One of these a machine, 1,000 a year, carries the left end of a router's gantry along its rail and holds the drive motor. From the motor's axis (rearward, up, in mm) it meets a NEMA 23 flange with a 38.1 mm pilot and M5 screws on a 47.14 mm square; the beam's M6 screws at 38.5 and 78.5, heights -1 and 66; upper M5 wheel axles at ±46, -28.1; lower axles at -24 and 62, -140.1, on 8.95 mm eccentric spigots of 0.75 mm throw; M5 idler screws at ±15, -31.7; an M5 belt-tension screw at 50, 81.9; and M4 bracket screws at 37 and 59, -51. Its edges at -75 and 81 stop the travel against end plates that reach up to -30 in front and -25 behind, a ledge lies at -168.6, and belts pull with up to 188 N along the rail at the motor and 340 N at the tension screw.

Everything here lies in one plane, so a flat plate does the job. I cut it by laser from 6 mm S235, which gives the M5 threads 1.2 diameters of hold.

The outline follows the points it has to reach: 165 mm front to back and 243 mm high. Its lower edge stays 15.6 mm above the ledge. A small ear on top carries the belt-tension screw, and the front and rear edges are straight where they strike the end plates.

A laser edge is too rough for the fits, so those holes are machined afterwards from the motor's axis. The pilot bore is 38.2 mm. The lower wheels get 9 mm reamed holes, set 0.75 mm forward of the axles; with the throw level, turning the eccentric either way raises or lowers the wheel. Both kinds have 0.5 mm lead-ins on the outer face, where motor and eccentrics enter. Outer corners are rounded to 4 mm.

The model, in build123d:

```python
"""Left side plate. Origin: the motor's axis at the inner face; x runs forward, against the brief's rearward count, y up and z outward."""

from build123d import *

CLEAR = {3: 3.4, 4: 4.5, 5: 5.5, 6: 6.6}  # clearance holes, ISO 273
LEAD_IN = 0.5  # chamfer of seats and spigots
SHEET = 2
PLATE = 6
MEMBER_H = 25.4
RAIL_W = 55
RAIL_H = 85
RIDGE = 3
PORT_Y, PORT_Z = 7.5, 9  # screw ports, from the faces
PORTS = [(y, z) for y in (PORT_Y, RAIL_W - PORT_Y) for z in (PORT_Z, RAIL_H - PORT_Z)]
LEDGE_Z = MEMBER_H + SHEET
SLEEVE_L = 42
RAIL_Z = LEDGE_Z + SLEEVE_L
RAIL_TOP = RAIL_Z + RAIL_H
WHEEL_ROOT = 21
WHEEL_PRELOAD = 0.04  # the eccentrics press each tyre so far onto its ridge
WHEEL_LIFT = RIDGE + WHEEL_ROOT / 2 - WHEEL_PRELOAD  # axle above or below the extrusion
ECC_THROW = 0.75
ECC_HOLE = 9
BELT_T = 1.4
BELT_IN = 19  # belt's middle, in from the running face
BELT_FOLD = 2
CRIMP_T = 0.5
BELT_LIFT = CRIMP_T + BELT_FOLD - BELT_T  # the taut run, above the extrusion
PULLEY_OD = 12.22
IDLER_D = 15
IDLER_OFF = PULLEY_OD / 2 + BELT_T + IDLER_D / 2  # idlers to each side of the pulley
IDLER_PRESS = 0.1  # the belt's tension presses it on the idlers: they are drawn so far into it
IDLER_LIFT = BELT_LIFT + BELT_T + IDLER_D / 2 - IDLER_PRESS
CLIP_H = 10
CLIP_Z = CRIMP_T + BELT_T
CLIP_SCREW_Z = CLIP_Z + CLIP_H / 2
MOTOR_P = 47.14
PILOT_BORE = 38.2
MOTOR_HOLES = [(u * MOTOR_P / 2, v * MOTOR_P / 2) for u in (-1, 1) for v in (-1, 1)]
BEAM_Z = 186
BEAM_TOP = BEAM_Z + RAIL_H
SIDE_FRONT, SIDE_REAR = -106, 50  # the edges that meet the end plates
SIDE_OUTLINE = [(-69, 43), (SIDE_REAR, 43), (SIDE_REAR, 176), (59, 184), (59, 274), (30, 274), (24, 286), (12, 286), (6, 274), (-6, 274),
                (-62, 238), (-88, 186), (SIDE_FRONT, 130), (SIDE_FRONT, 100), (-69, 82)]  # y back from the beam's front face, z up from the floor; the right plate shares this outline, and there the lower front corner clears the power button
Y_MOTOR_Y, Y_MOTOR_Z = -31, 196
Y_UPPER_WHEELS, Y_LOWER_WHEELS = (-77, 15), (-55, 31)
SWITCH_S = 18
SWITCH_HOLES = (18, 29)
SWITCH_GAP = 1.5  # to its target at the hard stop
LEAD_HOLE, LEAD_HOLE_Z = 14, 234  # in the right side plate; its lead goes through with the plug on
Y_SWITCH_Y, Y_SWITCH_Z = SIDE_REAR - SWITCH_GAP, 100
CHAIN_HOLES = (18, 30)  # behind the eye
Y_MOVING_EYE = -7
BRACKET_SCREW_Z = 145
BRACKET_PITCH = 22
BRACKET_Y = Y_MOVING_EYE + sum(CHAIN_HOLES) / 2
SIDES = (-1, 1)


def side_holes(side):
    """A side plate's machined holes, by diameter. The origin is the motor's axis, and z points outward."""
    holes = {5: [(Y_MOTOR_Y + u, Y_MOTOR_Z + v) for u, v in MOTOR_HOLES] + [(y, RAIL_TOP + WHEEL_LIFT) for y in Y_UPPER_WHEELS]
                + [(Y_MOTOR_Y + s * IDLER_OFF, RAIL_TOP + IDLER_LIFT) for s in SIDES],
             4: [(BRACKET_Y + s * BRACKET_PITCH / 2, BRACKET_SCREW_Z) for s in SIDES],
             3: [(Y_SWITCH_Y - h, Y_SWITCH_Z) for h in SWITCH_HOLES if side > 0],
             CLEAR[5]: [(BELT_IN, BEAM_TOP + CLIP_SCREW_Z)],
             ECC_HOLE: [(y - ECC_THROW, RAIL_Z - WHEEL_LIFT) for y in Y_LOWER_WHEELS],
             PILOT_BORE: [(Y_MOTOR_Y, Y_MOTOR_Z)]}
    return {d: on_side(side, points) for d, points in holes.items() if points}


def on_side(side, points):
    return [(side * (y - Y_MOTOR_Y), z - Y_MOTOR_Z) for y, z in points]


side = -1

with BuildPart(mode=Mode.PRIVATE) as plate:
    with BuildSketch() as outline:
        Polygon(*on_side(side, SIDE_OUTLINE)[::side], align=None)
        fillet(outline.vertices(), 4)
        with Locations(*on_side(side, [(y, BEAM_Z + z) for y, z in PORTS])):
            Circle(CLEAR[6] / 2, mode=Mode.SUBTRACT)
        if side > 0:
            with Locations(*on_side(side, [(-SWITCH_S / 2, LEAD_HOLE_Z)])):
                Circle(LEAD_HOLE / 2, mode=Mode.SUBTRACT)
    extrude(amount=PLATE)
    for d, points in side_holes(side).items():
        with Locations(*[(x, y, PLATE) for x, y in points]):
            if d in (ECC_HOLE, PILOT_BORE):
                CounterSinkHole(d / 2, d / 2 + LEAD_IN, counter_sink_angle=90)
            else:
                Hole(d / 2)

result = plate.part
```
